A servo's gears need a lid that also hangs the servo in its bay. Heights z are from the servo's underside and x from mid-length toward the lead end. It meets the case below at z = 26, over a lip 38.4 x 17.8 mm and 0.8 mm high, and rests on the bay at z = 28.1, on four 4.5 mm grommets at 49.5 x 10 mm; the opening is 41.2 x 20.5 mm. At x = 10.05 a 17.3 mm gear turns up to z = 33.9, and its shaft runs in a 6 x 10 x 2.5 mm bearing at z = 37.7, loaded with 214 N, and leaves as a 5.9 mm spline under an arm at z = 41.9. A 2 mm dowel on that gear, at 6 mm radius and up to z = 36.9, must be stopped 95 degrees each side of the lead end, against 172 N. Two 2 mm gear pins, in 3.56 mm bushes from z = 36.6 to 38.2, stand at x = -0.7 and -9.7; on the first, a 14.6 mm gear turns up to z = 36.6. Four 2 mm screws come up at x = ±17.8, y = ±7.5 to z = 31.4. Yearly need: 30,000.

The bearing seat, bush seats, stops and tabs all come out of one mould, in PA6-GF30, so nothing is machined. The side walls are little over 1 mm, because a 17.3 mm gear must turn in a 20 mm body. The raised roof is 1.2 mm, less in its two shallow recesses.

The bearing presses up into a 9.95 mm seat inside a 12.4 mm housing, against a shoulder relieved so that it clears the turning ring. Its 214 N spreads over 10 x 2.5 mm, about 9 MPa. The boss over it ends at z = 41.5, 0.4 mm under the arm.

Two shoulders, 2.6 mm thick, hang from the roof and join the side walls, so the dowel's blow goes into both. The tabs are 2.5 mm thick, with a low rib that blends into the end wall.

Each screw forms its own thread in a 1.7 mm pilot hole. The hole runs on up toward the roof, which cores the corner post and avoids a thick lump of plastic.

CAD program (build123d, mm):

```python
"""Gear cover."""

from math import copysign, radians, tan
from build123d import *

CASE_L, CASE_W, CASE_H = 40.7, 20, 39.4
CORNER_R, EDGE_R, ROOF_EDGE_R, LEAD_IN = 0.8, 0.25, 0.15, 0.3
DRAFT, SHUT_DRAFT = 0.6, 3.5
WALL = 1.2
SHOULDER_WALL = 1.1
POST_BLEND_R = 0.4
LOWER_SEAM, UPPER_SEAM = 5.5, 26
SEAM_BEVEL = 0.12
DECK_Z = 25.4
SCREW_X = 17.8
SCREW_Y = 7.5
SCREW_HOLE = 2.2
SCREW_PILOT = 1.7
PILOT_LEAD = 0.4
SCREW_SPOTS = [(sx * SCREW_X, sy * SCREW_Y) for sx in (-1, 1) for sy in (-1, 1)]
PILOT_TOPS = {-SCREW_X: 33.9, SCREW_X: 36.3}  # the pilot holes core the posts up to the roof
TAB_SPAN, TAB_W, TAB_Z, TAB_T, TAB_R = 54.7, 17.8, 28.1, 2.5, 0.7
MOUNT_X, MOUNT_Y, MOUNT_D, MOUNT_SLOT, MOUNT_TIP_R = 49.5, 10, 4.5, 2.6, 0.3
RIB_L, RIB_W, RIB_H, TAB_BLEND_R = 4, 1.9, 0.8, 0.3
SHOULDER_Z, SHOULDER_FROM, SHOULDER_TO = 38.8, -2, 16.7
FRONT_Z, REAR_Z = 34.7, 36.2
ROOF_W, ROOF_FRONT, ROOF_REAR, ROOF_REAR_LEAN = 17.6, -14.5, 18.5, 17
NOSE_PLAN_R, NOSE_R, NOSE_RUN, NOSE_FOOT = 33, 12, 3.7, 34.4
LABEL_X, LABEL_L, LABEL_W, LABEL_DEPTH = -7.3, 10.7, 15.7, 0.3
WAVE_X, WAVE_RISE, WAVE_END, WAVE_W, WAVE_DEPTH = -0.7, 1.2, 7.4, 1.1, 0.4
BOSS_FOOT_D, BOSS_TOP_D, BOSS_Z, STEP_D, STEP_Z = 14.7, 11.2, 41.1, 10.4, 41.5
SHAFT_HOLE = 6.2
STAGES = [(0.3, 10, 50, 0.4, 20), (0.3, 12, 48, 0.3, 20), (0.4, 10, 35, 0.25, 25), (0.5, 10, 33, 0.2, 25)]
CENTRES = [m * (small + large) / 2 for m, small, large, shift, angle in STAGES]
OUTPUT_X = CASE_L / 2 - 10.3
CENTRE_X = OUTPUT_X - CENTRES[3]
MOTOR_X = CENTRE_X - CENTRES[0]
TRAVEL = 95  # from neutral to each stop; the controller uses 90
END_FLOAT, GEAR_GAP, DECK_BUSH_PROUD = 0.2, 0.3, 0.3
STOREY = END_FLOAT + GEAR_GAP
WHEEL_T, OUTPUT_T, OUTPUT_Z = {1: 1, 2: 1.4, 3: 2.2}, 4.5, 29.2
WHEEL_Z = {1: DECK_Z + DECK_BUSH_PROUD, 2: DECK_Z + DECK_BUSH_PROUD + WHEEL_T[1] + STOREY, 3: OUTPUT_Z + OUTPUT_T + STOREY}
GEARS_TOP = WHEEL_Z[3] + WHEEL_T[3]
BUSH_D = 3.5
BUSH_L = 1.6
BUSH_BOSS_D = 5.6
BUSH_PROUD = 0.2
COVER_BUSH_Z = GEARS_TOP + END_FLOAT
BEARING = (6, 10, 2.5)
UPPER_BEARING_Z = 37.7
HOUSING_D = 12.4
RELIEF_D = 8.8
HOUSING_RELIEF_H = 0.2
SEAT_GRIP = 0.05  # the bearing's outer ring is pressed into the nylon, whose give takes up the mould's scatter
HOUSING_Z = UPPER_BEARING_Z - LEAD_IN
STOP_PIN_D = 2
STOP_PIN_L = 6
STOP_PIN_DEPTH = 3
STOP_PIN_Z = OUTPUT_Z + OUTPUT_T - STOP_PIN_DEPTH
STOP_Z, STOP_T, STOP_INNER = OUTPUT_Z + OUTPUT_T + STOREY, 2.6, 5.2  # shoulders in the cover, which the upper bearing passes
CHAMBER_L, CHAMBER_W, CHAMBER_POST_R = 38.5, 17.9, 1.8


def lean(height, angle=DRAFT):
    """How far a drafted wall moves over that height."""
    return height * tan(radians(angle))


def peg(d, z0, z1, draft=DRAFT):
    """A round boss or core pin on the z axis: d across at z0, and drafted toward z1."""
    with BuildPart() as pin:
        with BuildSketch(Plane.XZ):
            Polygon((0, z0), (d / 2, z0), (d / 2 - lean(abs(z1 - z0), draft), z1), (0, z1), align=None)
        revolve(axis=Axis.Z)
    return pin.part


def drafted(outline, z0, z1, angle=DRAFT):
    """An outline at z0, extruded to z1 with its walls leaning in by the angle."""
    base = Plane((0, 0, z0), z_dir=(0, 0, z1 - z0))
    with BuildPart() as prisms:
        for patch in outline.faces():
            with BuildPart() as prism:
                extrude(patch.moved(Location((0, 0, z0))), amount=abs(z1 - z0), dir=base.z_dir)
                draft([face for face in prism.faces() if abs(face.normal_at().Z) < 0.5], base, angle)
    return prisms.part


def rounded(length, width, radius, at=((0, 0),)):
    with BuildSketch() as plan:
        with Locations(*at):
            RectangleRounded(length, width, radius)
    return plan.sketch


def corners(radius):
    """Four patches that reach from outside the case's corners to that radius round each screw."""
    return rounded(4 * radius, 4 * radius, radius, [(x + copysign(radius, x), y + copysign(radius, y)) for x, y in SCREW_SPOTS])


def turned(profile):
    """The solid of a half section, given as (diameter, z)."""
    with BuildPart() as blank:
        with BuildSketch(Plane.XZ):
            Polygon(*[(d / 2, z) for d, z in profile], align=None)
        revolve(axis=Axis.Z)
    return blank.part


def room_outline(length, width, post_r):
    """The inside of the case in plan, with a screw post in each corner."""
    with BuildSketch() as room:
        Rectangle(length, width)
        add(corners(post_r), mode=Mode.SUBTRACT)
        fillet([v for v in room.vertices() if abs(v.X) > length / 2 - 0.01 or abs(v.Y) > width / 2 - 0.01], POST_BLEND_R)
    return room.sketch


def shoulder_outline(inset=0):
    """The gear cover from the side, without its raised roof."""
    with BuildSketch() as side:
        Polygon((-CASE_L / 2, LOWER_SEAM), (CASE_L / 2, LOWER_SEAM), (CASE_L / 2, REAR_Z), (SHOULDER_TO, SHOULDER_Z),
                (SHOULDER_FROM, SHOULDER_Z), (-CASE_L / 2, FRONT_Z), align=None)
        if inset:
            offset(amount=-inset, kind=Kind.INTERSECTION)
    return side.sketch


def raised_roof(inset=0):
    """The raised middle of the roof: a nose that is curved both ways, and a leaning rear face."""
    top, foot, pivot = CASE_H - inset, NOSE_FOOT - inset, ROOF_FRONT + NOSE_PLAN_R
    nose_top, nose_foot = ROOF_FRONT + inset / 2, ROOF_FRONT - NOSE_RUN + inset
    rear = ROOF_REAR - inset
    with BuildPart() as roof:
        with BuildSketch(Plane.XZ):
            with BuildLine():
                Polyline((nose_top, top), (pivot, top), (pivot, foot), (nose_foot, foot))
                RadiusArc((nose_foot, foot), (nose_top, top), NOSE_R - inset)
            make_face()
        revolve(axis=Axis((pivot, 0, 0), (0, 0, 1)))
        roof.part = roof.part.rotate(Axis((pivot, 0, 0), (0, 0, 1)), 180)
        add(drafted(rounded(CASE_L + 2, ROOF_W - 2 * inset + 2 * lean(top - foot), EDGE_R), foot, top), mode=Mode.INTERSECT)
        with BuildSketch(Plane.XZ):
            Polygon((rear, top), (rear + lean(top - foot, ROOF_REAR_LEAN), foot), (CASE_L, foot), (CASE_L, top), align=None)
        extrude(amount=CASE_W, both=True, mode=Mode.SUBTRACT)
        fillet([edge for edge in roof.edges() if edge.center().Z > foot + 0.1], ROOF_EDGE_R)
    return roof.part


def wave_groove():
    """The groove across the roof: two crests toward the boss, and straight ends."""
    blend = WAVE_END / 6
    with BuildSketch() as groove:
        with BuildLine():
            for side in (-1, 1):
                Line((WAVE_X, side * CASE_W / 2), (WAVE_X, side * WAVE_END))
                rise = TangentArc((WAVE_X, side * WAVE_END), (WAVE_X + WAVE_RISE / 3, side * (WAVE_END - blend)), tangent=(0, -side))
                crest = TangentArc(rise @ 1, (WAVE_X + WAVE_RISE / 3, side * blend), tangent=rise % 1)
                TangentArc(crest @ 1, (WAVE_X, 0), tangent=crest % 1)
            offset(amount=WAVE_W / 2)
        make_face()
    return groove.sketch


def mounting_tabs():
    """Both tabs as one plate, with open holes and a low rib."""
    with BuildSketch() as plan:
        RectangleRounded(TAB_SPAN, TAB_W, TAB_R)
        with GridLocations(MOUNT_X, MOUNT_Y, 2, 2):
            Circle(MOUNT_D / 2, mode=Mode.SUBTRACT)
        with GridLocations(TAB_SPAN, MOUNT_Y, 2, 2):
            Rectangle(TAB_SPAN - MOUNT_X, MOUNT_SLOT, mode=Mode.SUBTRACT)
        fillet([v for v in plan.vertices() if abs(abs(abs(v.Y) - MOUNT_Y / 2) - MOUNT_SLOT / 2) < 0.01], MOUNT_TIP_R)
    with BuildSketch() as rib:
        SlotOverall(CASE_L + 2 * RIB_L, RIB_W)
    with BuildPart() as tabs:
        add(drafted(plan.sketch, TAB_Z, TAB_Z + TAB_T))
        fillet(tabs.edges().group_by(Axis.Z)[-1], ROOF_EDGE_R)
        add(drafted(rib.sketch, TAB_Z + TAB_T, TAB_Z + TAB_T + RIB_H, SHUT_DRAFT))
        fillet(tabs.edges().group_by(Axis.Z)[-1], MOUNT_TIP_R)
        # blends from the tab and from the rib up into the end wall
        for height, half_width in ((TAB_T, TAB_W / 2 - EDGE_R), (TAB_T + RIB_H, RIB_W / 2 - 1.5 * MOUNT_TIP_R)):
            wall, z, r = CASE_L / 2 - lean(height + 2 * TAB_BLEND_R), TAB_Z + height, TAB_BLEND_R
            with BuildSketch(Plane.XZ):
                with BuildLine():
                    Polyline((wall, z + r), (wall - r, z + r), (wall - r, z - r), (wall + r, z - r), (wall + r, z))
                    TangentArc((wall + r, z), (wall, z + r), tangent=(-1, 0))
                make_face()
                mirror(about=Plane.YZ)
            extrude(amount=half_width, both=True)
    return tabs.part


def gear_chamber():
    """The room under the gear cover, less the two ribs that the stop pin meets."""
    with BuildSketch() as stops:
        for side in (-1, 1):
            with Locations(Location((OUTPUT_X, 0), side * TRAVEL)):
                with Locations((STOP_INNER, side * ((STOP_PIN_D + STOP_T) / 2 + lean(STOP_PIN_Z + STOP_PIN_L - STOP_Z)))):
                    Rectangle(CASE_W / 2 - STOP_INNER, STOP_T, align=(Align.MIN, Align.CENTER))
    with BuildPart() as room:
        with BuildSketch(Plane.XZ):
            add(shoulder_outline(SHOULDER_WALL))
        extrude(amount=CASE_W, both=True)
        add(raised_roof(WALL))
        add(drafted(room_outline(CHAMBER_L, CHAMBER_W, CHAMBER_POST_R), UPPER_SEAM, CASE_H), mode=Mode.INTERSECT)
        add(drafted(stops.sketch, STOP_Z, CASE_H, -DRAFT), mode=Mode.SUBTRACT)
    return room.part


with BuildPart() as cover:
    # walls, sloping shoulders, raised roof and tabs
    add(drafted(rounded(CASE_L, CASE_W, CORNER_R), TAB_Z, CASE_H))
    with BuildSketch(Plane.XZ):
        add(shoulder_outline())
    extrude(amount=CASE_W, both=True, mode=Mode.INTERSECT)
    rim = [edge for edge in cover.edges() if edge.bounding_box().min.Z > FRONT_Z - 0.1]
    fillet([edge for edge in rim if abs(edge.center().Y) > 1 or abs(edge.center().X) > SCREW_X], EDGE_R)
    add(raised_roof())
    add(drafted(rounded(CASE_L, CASE_W, CORNER_R), TAB_Z, UPPER_SEAM))
    chamfer(cover.edges().group_by(Axis.Z)[0], SEAM_BEVEL)
    add(mounting_tabs())
    # stepped boss, label recess and wavy groove
    with Locations((OUTPUT_X, 0, 0)):
        add(turned([(0, CASE_H), (BOSS_FOOT_D, CASE_H), (BOSS_TOP_D, BOSS_Z), (STEP_D, BOSS_Z), (STEP_D - 2 * SEAM_BEVEL, STEP_Z), (0, STEP_Z)]))
    with BuildSketch(Plane.XY.offset(CASE_H)):
        add(rounded(LABEL_L, LABEL_W, EDGE_R, [(LABEL_X, 0)]))
    extrude(amount=-LABEL_DEPTH, mode=Mode.SUBTRACT)
    with BuildSketch(Plane.XY.offset(CASE_H)):
        add(wave_groove())
    extrude(amount=-WAVE_DEPTH, mode=Mode.SUBTRACT)
    # gear chamber, with the bearing's housing and two bush bosses
    add(gear_chamber(), mode=Mode.SUBTRACT)
    with Locations((CENTRE_X, 0, 0), (MOTOR_X, 0, 0)):
        add(peg(BUSH_BOSS_D, CASE_H - WALL, COVER_BUSH_Z + BUSH_PROUD))
        add(peg(BUSH_D, COVER_BUSH_Z, COVER_BUSH_Z + BUSH_L, 0), mode=Mode.SUBTRACT)
    outside, seat = BEARING[1] - SEAT_GRIP, UPPER_BEARING_Z + BEARING[2]
    ceiling = seat + HOUSING_RELIEF_H
    with Locations((OUTPUT_X, 0, 0)):
        add(peg(HOUSING_D, CASE_H - WALL, HOUSING_Z))
        add(turned([(0, HOUSING_Z), (outside + 2 * LEAD_IN, HOUSING_Z), (outside, HOUSING_Z + LEAD_IN), (outside, seat), (0, seat)]), mode=Mode.SUBTRACT)
        add(peg(RELIEF_D, seat, ceiling, SHUT_DRAFT), mode=Mode.SUBTRACT)
        add(peg(SHAFT_HOLE, STEP_Z, ceiling, -2 * DRAFT), mode=Mode.SUBTRACT)
    # pilot holes of the case screws
    for x, y in SCREW_SPOTS:
        with Locations((x, y, 0)):
            add(peg(SCREW_PILOT, UPPER_SEAM, PILOT_TOPS[x]), mode=Mode.SUBTRACT)
            add(peg(SCREW_HOLE, UPPER_SEAM, UPPER_SEAM + PILOT_LEAD, 45), mode=Mode.SUBTRACT)

result = cover.part
```
